A hand clamp holds a funnel down on its base, and this is its upper lever. Datum: the funnel's vertical axis (x = 0) and the top of its foot ring (z = 0). The ring is 60 mm across, with the funnel widening above it.

- Two pads press on the ring at x = 0 with 22 N each. They swivel on 3.5 mm rivets at z = -2. Their outer faces are 66 mm apart.
- Hinge: a 4 mm pin at x = 37, z = -10.45. The other lever's cheeks, 44 mm wide outside, lie within this one.
- Springs push up on this lever at z = +1.8, about 13 mm beyond the hinge.
- The other handle slopes down at 58° from x = 65, and swings up 21.7° until the two meet.
- A hand squeezes with up to 60 N, about 76 mm beyond the hinge.
- The clamp slides on from the side.
- Light, steam-proof at 121 °C.
- 2,000 a year.

This lever needs a fork, two hinge cheeks and a handle, all light. A channel pressed from one 2 mm sheet of aluminium 5052-H32 gives all three. The blank is laser cut, which saves a blanking tool.

The fork is 70.4 mm wide outside, which leaves 0.2 mm beside each pad. Its opening is 60.4 mm wide, so it slides in round the funnel. The channel narrows to 48.6 mm at the hinge, with 0.3 mm a side over the other lever. Each ear is rounded to 6.5 mm about its 4.2 mm pin hole, leaving 4.4 mm of metal. Holes are pierced after forming so that they line up.

The handle is 25 mm wide and 85 mm long. It turns down at 41°. The other handle ends its swing at 58 - 21.7 = 36°, so the two close almost parallel. Its rims are deepest at the root, where bending is largest, and run into the cheeks without a notch. Stress there at 60 N is estimated at 132 MPa against a yield of 193 MPa, still to be tested. Anodising protects the surface.

The model, in CadQuery:

```python
"""Upper lever, drawn upside down: z = 0 is its back, 3.8 mm above the foot ring's top, and z runs down from there."""

from math import cos, radians, sin, tan
import cadquery as cq

FACE_Z = 180
FLANGE_H = 12
RING_D = 60
RING_TOP = 10.7
LEVER_T, LEVER_R = 2, 4
FORK_TIP, FORK_W, CHEEK_W, GRIP_W = -15, 70.4, 48.6, 25
WAIST, WAIST_R = (13, 23), 14  # waist and shoulder: where the plan narrows
HINGE_X, HINGE_H = 37, 14.25
EAR_R, CHEEK_END, CORNER_R, NOTCH_R = 6.5, 62.5, 3.5, 2.5
RIM_H, RIM_FROM, RIM_TIP, RIM_FADE, RIM_R, GRIP_END_R = 5, 30, 2.3, 16, 20, 13
UPPER = dict(wall=10.5, slope=28, heel=(CHEEK_END, 14), shoulder=(57, 76, 18), knee=71.5, angle=41, radius=25, length=85)
UPPER["rim"] = (4, 6, 10)  # the rim's start: along, depth, radius
UPPER["throat"] = (-2, RING_D + 0.4)  # centre and width of the fork's opening
RIVET_DROP = 2
PIN_HOLE = 4.2
RIVET_HOLE = 3.7
BACK_Z = FACE_Z - FLANGE_H - LEVER_T  # the lower lever's back
HINGE_Z = BACK_Z + HINGE_H
RIVET_Z = FACE_Z + RING_TOP - RIVET_DROP
RIVET_H = HINGE_Z + HINGE_H - RIVET_Z  # in from the upper lever's back
FAR = 150  # past every edge of a lever


def outline(plane, *corners):
    """A closed outline through corners (x, y), or (x, y, radius) where they are rounded; the first is sharp."""
    points = [cq.Vector(*c[:2]) for c in corners]
    path = plane.moveTo(*corners[0])
    for corner, before, here, after in zip(corners[1:], points, points[1:], points[2:] + points[:1]):
        if corner[2:]:
            radius = corner[2]
            back, on = (before - here).normalized(), (after - here).normalized()
            half = back.getAngle(on) / 2
            run = radius / tan(half)
            start, end = here + back * run, here + on * run
            middle = here + (back + on).normalized() * (radius / sin(half) - radius)
            path = path.lineTo(start.x, start.y).threePointArc((middle.x, middle.y), (end.x, end.y))
        else:
            path = path.lineTo(here.x, here.y)
    return path.close()


def on_grip(lever, along, depth):
    """A place (x, z) on a lever's handle: along it from the knee, and in from its back."""
    a = radians(lever["angle"])
    return lever["knee"] + along * cos(a) - depth * sin(a), along * sin(a) + depth * cos(a)


def side_plane():
    """The XZ plane, moved out past one side of the fork."""
    return cq.Workplane("XZ", origin=(0, FORK_W, 0))


def lever_form(lever, depth, top=80):
    """All that lies within a lever's back (depth 0) or its inner face (depth LEVER_T), carried on past its edges."""
    fork, cheek, (far, low) = FORK_W / 2, CHEEK_W / 2, on_grip(lever, lever["length"] + 12, depth)
    wide, narrow, sweep_r = lever["shoulder"]
    side = [(FORK_TIP - 10, fork), (WAIST[0], fork, WAIST_R), (WAIST[1], cheek, WAIST_R), (wide, cheek, sweep_r), (narrow, GRIP_W / 2, sweep_r), (far + 10, GRIP_W / 2)]
    plan = outline(cq.Workplane("XY", origin=(0, 0, -FAR)), *[(x, -y, *r) for x, y, *r in side], *reversed(side))
    if depth:
        plan = plan.offset2D(-depth)
    knee = lever["knee"] - depth * tan(radians(lever["angle"] / 2))
    back = outline(side_plane(), (FORK_TIP - 5, depth), (knee, depth, lever["radius"] - depth), (far, low), (far, top), (FORK_TIP - 5, top))
    form = plan.extrude(2 * FAR).intersect(back.extrude(2 * FORK_W))
    floor = form.faces().filter(lambda f: f.normalAt().z < -0.1)
    return floor.edges().filter(lambda e: abs(e.Center().y) > 1).fillet(LEVER_R - depth)


def make_lever(lever):
    """A pressed channel: fork, cheeks with their ears, and a handle with a low rim and a round end."""
    length, a, (throat_x, throat_d) = lever["length"], radians(lever["angle"]), lever["throat"]
    ear, peak = HINGE_X - EAR_R, HINGE_H + EAR_R * tan(radians(45 + lever["slope"] / 2))
    (heel, heel_r), (*rim, rim_r) = lever["heel"], lever["rim"]
    walls = outline(
        side_plane(),
        (FORK_TIP, -FAR),
        (FORK_TIP, lever["wall"], CORNER_R),
        (ear, lever["wall"], NOTCH_R),
        (ear, peak, EAR_R),
        (heel, peak - (heel - ear) * tan(radians(lever["slope"])), heel_r),
        (*on_grip(lever, *rim), rim_r),
        (*on_grip(lever, RIM_FROM, RIM_H), RIM_R),
        (*on_grip(lever, length - RIM_FADE, RIM_H), RIM_R),
        on_grip(lever, length, RIM_TIP),
        on_grip(lever, length, -RIM_H),
        (FAR, -FAR),
    ).extrude(2 * FORK_W)
    throat = (
        cq.Workplane("XY", origin=(throat_x - throat_d, 0, -HINGE_H))
        .slot2D(3 * throat_d, throat_d)
        .extrude(2 * HINGE_H)
    )
    # the round end, trimmed from behind
    round_z = on_grip(lever, length - GRIP_END_R, LEVER_T / 2)[1]
    grip_end = cq.Workplane("YZ", origin=(0, 0, round_z)).ellipse(GRIP_END_R, GRIP_END_R * sin(a)).extrude(FAR)
    trim = (
        cq.Workplane("YZ", origin=(0, 0, round_z + GRIP_W / 2))
        .rect(2 * GRIP_W, GRIP_W)
        .extrude(FAR)
        .cut(grip_end)
    )
    pin = side_plane().pushPoints([(HINGE_X, HINGE_H)]).circle(PIN_HOLE / 2).extrude(2 * FORK_W)
    return (
        lever_form(lever, 0)
        .cut(lever_form(lever, LEVER_T))
        .intersect(walls)
        .cut(throat)
        .cut(trim)
        .cut(pin)
    )


channel = make_lever(UPPER)
rivet = side_plane().pushPoints([(0, RIVET_H)]).circle(RIVET_HOLE / 2).extrude(2 * FORK_W)

result = channel.cut(rivet)
```
